This long wall joins the floor plate and the deck, 187 mm above it, in the chassis of an indoor battery vehicle, and carries up to 260 N m of bending where the drive axle crosses; 300 are needed a year. Measured from the axle line (rear positive), the floor plate's top and the wall's inner face, it starts at −565 and ends at a rear cover that seats at 114, with two M8 bolts 63 outboard at heights 42 and 157. A 45 mm axle tube, centred at height 77, must drop out downwards from a hanger at height 102; a cross tube fills the front above height 165 as far back as −467; a charger hangs outside on four M5 screws, 216 x 80 apart about (−270, 62); and cable grommets for 44 mm holes sit at (45, 150) and (−90, 40).

The wall has to be stiff in its own plane and also offer a face to the rear cover. One piece of 8 mm S235 does both: it is laser cut and then folded once, at an inside radius of 10, into a flange that reaches 103 outboard. The flange is thick enough for an M8 thread one diameter long, so the cover needs no nuts.

The axle opening is 52 wide, 3.5 clear of the tube on each side, and open at the bottom so that the axle comes out whole. Its upper corners are rounded at 20. It leaves 85 of wall above, the weakest section: 260,000/(8 x 85²/6) = 27 MPa, low for this steel.

The front upper corner is cut away for the cross tube. The charger's screws go into threads in the wall, and both cable holes are laser cut to the grommets' 44.

The part in CadQuery (millimetres):

```python
"""Left spine. x = 0 on the axle line and z = 0 on the floor plate's top; y = 0 in the middle of the vehicle, so the wall's inner face lies at y = -182 and outboard is -y.
The heights among the constants are from the ground, 48 below the floor plate's top."""

import cadquery as cq

PLATE = 10
WEB = 8
FLOOR_Z = 38
DECK_Z = 235
FLOOR_TOP, DECK_TOP = FLOOR_Z + PLATE, DECK_Z + PLATE
BOX_FRONT = -565
CHASSIS_REAR = 114
SPINE_Y = 182  # inner face of the walls beside the batteries
TUBE_FRONT = -607
TUBE_W = 140
TUBE_Z = 213
TUBE_REAR = TUBE_FRONT + TUBE_W
REAR_BOLTS = [(side * 245, z) for side in (-1, 1) for z in (90, 205)]
HANGER_Z = 150
WAY_D = 44
SPINE_WAYS = ((45, 198), (-90, 88))  # x, z
CHARGER, CHARGER_HOLES = (-270, 110), [(a * 108, b * 40) for a in (-1, 1) for b in (-1, 1)]  # x, z on the left spine


def panel(plane, x0, x1, y0, y1):
    """A rectangular block between its edges, as thick as the wall."""
    return plane.center((x0 + x1) / 2, (y0 + y1) / 2).rect(abs(x1 - x0), abs(y1 - y0)).extrude(WEB)


side = -1

inner, outer = side * SPINE_Y, side * (SPINE_Y + WEB)
height = DECK_Z - FLOOR_TOP

piece = (
    cq.Workplane("XY")
    .polyline([
        (BOX_FRONT, inner),
        (CHASSIS_REAR, inner),
        (CHASSIS_REAR, side * 285),
        (CHASSIS_REAR - WEB, side * 285),
        (CHASSIS_REAR - WEB, outer),
        (BOX_FRONT, outer),
    ])
    .close()
    .extrude(height)
)
piece = piece.edges(cq.selectors.NearestToPointSelector((CHASSIS_REAR, inner, height / 2))).fillet(10 + WEB)
piece = piece.edges(cq.selectors.NearestToPointSelector((CHASSIS_REAR - WEB, outer, height / 2))).fillet(10)

wall = cq.Workplane("XZ", origin=(0, inner, -FLOOR_TOP))
rear = cq.Workplane("YZ", origin=(CHASSIS_REAR, 0, -FLOOR_TOP))
piece = (
    piece
    .cut(panel(wall, BOX_FRONT - 10, TUBE_REAR, TUBE_Z, DECK_TOP))
    .cut(panel(wall, -26, 26, 0, HANGER_Z).edges("|Y").fillet(20))  # the axle comes in from below
    .cut(wall.pushPoints(SPINE_WAYS).circle(WAY_D / 2).extrude(WEB))
    .cut(wall.center(*CHARGER).pushPoints(CHARGER_HOLES).circle(5 / 2).extrude(WEB))
    .cut(rear.pushPoints([(y, z) for y, z in REAR_BOLTS if y * side > 0]).circle(8 / 2).extrude(-WEB))
)

result = piece
```
